Each of a walking robot's six wheel-legs has three spokes stacked face to face at 120 degrees, and this is the one whose hub screws lie on its own centre line and square to it; six are needed a year. Measured from the axle, the stack clamps to a servo horn 22 mm across by four M2 screws on a 16 mm circle, into threads 4.6 mm deep (M2 x 10, or on two legs M2 x 25 with 14.5 mm spacers and 0.5 mm washers), and a folded rubber foot slips over the outer end, held by two M2 screws 65 mm out and 12 mm apart, with the inside of its fold 85 mm out. The foot treads at 89 mm, where it can meet 17 N in the direction of rolling and 10 N sideways.

Sideways load sets the section, because the spoke is a flat bar. At the outer hub screw the 10 N has a lever of 81 mm, and the hole leaves 27.6 mm of a 30 x 2 mm bar: 810 / (27.6 x 2²/6) = 44 MPa. The 17 N acts across the full width and gives only about 5 MPa. 6061-T6 aluminium yields at about 270, so a kick or a fall has plenty in hand.

The 2 mm also suits the screws. Three spokes make 6 mm, and an M2 x 10 then has 4 mm of the horn's 4.6 mm of thread.

The bar is 98 mm long. It runs 15 mm past the axle, which covers the horn with 4 mm to spare, and ends 83 mm out, so the rubber can squash by 2 mm before it meets metal. It is laser-cut with its holes, and its corners are rounded by 1 mm.

The model, in build123d:

```python
"""Spoke."""

from functools import cache
from build123d import *

M2_HOLE = 2.4
PITCH = 8
SPOKE_L, SPOKE_W, SPOKE_T, SPOKE_HEEL, SPOKE_CORNER = 98, 30, 2, 15, 1
FOOT_R = 65
FOOT_SCREW_Y = 6


def spoke(skew):
    with BuildPart() as bar:
        with BuildSketch():
            with Locations((SPOKE_L / 2 - SPOKE_HEEL, 0)):
                RectangleRounded(SPOKE_L, SPOKE_W, SPOKE_CORNER)
            with PolarLocations(PITCH, 4, start_angle=skew):
                Circle(M2_HOLE / 2, mode=Mode.SUBTRACT)
            with Locations((FOOT_R, -FOOT_SCREW_Y), (FOOT_R, FOOT_SCREW_Y)):
                Circle(M2_HOLE / 2, mode=Mode.SUBTRACT)
        extrude(amount=SPOKE_T)
    return bar.part


@cache
def make_spoke():
    return spoke(0)


result = make_spoke()
```
